To free an optical plug from its cage, this part must lift a latch tongue, pressing with 3 N, over a fixed post 2.6 mm wide and 0.65 high when a handle is pulled 2.5 mm. Distances in mm run back from the post's catch face and down from the body's top face. The body has a channel 5.2 wide with a 23° ramp on each side of the post, rising from 2.05 deep at −2 to 0.25 deep at 2.2 and dropping to 0.75 deep behind 5.7, and pockets from 3.2 to 11.3 whose ends can serve as stops. Two return springs (bore 1.1, 1.9 N each when pulled) lie at ±4.85, 0.45 deep, from 3.9 to 10.2; a hood closes the channel 0.4 above the face, from 5.4 back. A plastic handle, moulded on beyond 12.6, pulls with up to 17 N. The yearly need is 200,000, at up to 70 °C.

One strip can be lifter, pull rod and spring seat together. It is 0.2 mm spring stainless 301 from a progressive die, since the blade must flex at each pull and come back.

The front is a fork with a 2.8 mm slot round the post and prongs 1.1 mm wide. Their ends are curled under to an outside radius of 1 mm, so a round surface and not a cut edge rides the ramp. The inside radius of 0.8 mm is four thicknesses, as hard strip needs. Travel of 2.5 mm lifts the curls 2.5 × tan 23° = 1.06 mm.

Two flat arms carry wings against the springs, with 0.7 mm tangs inside the coils. They lie level with the tail, so the springs do not bend it. The wings stop the return, and shoulders stop the pull.

The tail widens to 7.2 mm and has two 1.6 mm holes for the handle to lock into. Across the holes, 17 N gives 21 MPa.

The model, in CadQuery:

```python
"""Release slider.

x = -45 is the post's catch face, with the handle toward -x; z = 0 is the body's top face, z up.
"""

import math

import cadquery as cq

WIDTH = 13.55
HEIGHT = 8.55
STOP_X = -47.5
POST_X = -45
POST_W = 2.6
BLOCK_TOP = 0.4
FIT = 0.05
STROKE, SLIDER_T, SLIDER_R, PLAY, SLIDE = 2.5, 0.2, 0.8, 0.15, 0.1
BLADE_HALF, FLEX_X, CURL_X = 2.5, -50.4, -42.9
PLATE_Z, BLADE_Z, TAIL_Z = BLOCK_TOP - SLIDE - SLIDER_T / 2, -0.1, -0.45
SLIDER_LINE = [(-62.2, TAIL_Z), (-52.4, TAIL_Z), (-51.3, PLATE_Z), (FLEX_X, PLATE_Z), (STOP_X, BLADE_Z), (CURL_X, BLADE_Z)]
CURL = 220
CURL_R = SLIDER_R + SLIDER_T
HEAD_X, HEAD_HALF, KEY_D, KEYS = -58.6, 3.6, 1.6, [(-60.4, -1.7), (-60.4, 1.7)]  # the handle grips the tail's head and runs through its holes
HOOD_NOTCH = 3.3
POCKET_X, ARM_X, ARM_Y, WING_L, TANG_L, TANG_W = (-56.3, -48.2), -52.8, (HOOD_NOTCH + FIT, 4), 0.7, 0.9, 0.7
SPRING_X = (-55.2, POCKET_X[1] - WING_L)
SPRING_Y = 4.85
SPRING_D = 1.5


def mirrored(half):
    """An outline from its half on the +y side, listed toward -x."""
    return [*half, *[(x, -y) for x, y in half[::-1]]]


def strip(points, t, r, curl, width):
    """A bent strip about its middle line; curl: degrees that its level end is rolled under."""
    radius = r + t / 2
    line = cq.Wire.makePolygon([cq.Vector(x, 0, z) for x, z in points]).fillet(radius)
    x, z = points[-1]
    angles = [math.radians(a) for a in (0, curl / 2, curl)]
    roll = cq.Edge.makeThreePointArc(
        *[cq.Vector(x + radius * math.sin(a), 0, z - radius + radius * math.cos(a)) for a in angles]
    )
    path = cq.Wire.assembleEdges([*line.Edges(), roll])
    return cq.Workplane("YZ", origin=(points[0][0], 0, points[0][1])).rect(width, t).sweep(path)


def slider_plan(fork, tip):
    """Half the blade's outline, from prong to head."""
    gap = POST_W / 2 + SLIDE
    return [(fork, gap), (tip, gap), (tip, BLADE_HALF), (HEAD_X, BLADE_HALF), (HEAD_X, HEAD_HALF), (SLIDER_LINE[0][0], HEAD_HALF)]


def arms_plan():
    """Half the outline of the flat arms: wing, tang and stop shoulder. All are level with the tail, so springs and pull bend nothing."""
    (inner, outer), seat, shoulder = ARM_Y, SPRING_X[1], POCKET_X[0] + STROKE
    wing, tang = SPRING_Y + SPRING_D / 2 - FIT, [SPRING_Y + s * TANG_W / 2 for s in (1, -1)]
    return [(ARM_X, inner), (POCKET_X[1], inner), (POCKET_X[1], wing), (seat, wing), (seat, tang[0]), (seat - TANG_L, tang[0] - SLIDE),
            (seat - TANG_L, tang[1] + SLIDE), (seat, tang[1]), (seat, outer), (shoulder, outer)]


plan = (
    cq.Workplane("XY")
    .polyline(mirrored(slider_plan(POST_X - PLAY, CURL_X + 2 * CURL_R)))
    .close()
    .pushPoints(KEYS)
    .circle(KEY_D / 2)
    .extrude(HEIGHT, both=True)
)
arms = (
    cq.Workplane("XY", origin=(0, 0, TAIL_Z))
    .polyline(mirrored(arms_plan()))
    .close()
    .extrude(SLIDER_T / 2, both=True)
)
slider = strip(SLIDER_LINE, SLIDER_T, SLIDER_R, CURL, 2 * WIDTH).intersect(plan).union(arms)

result = slider
```
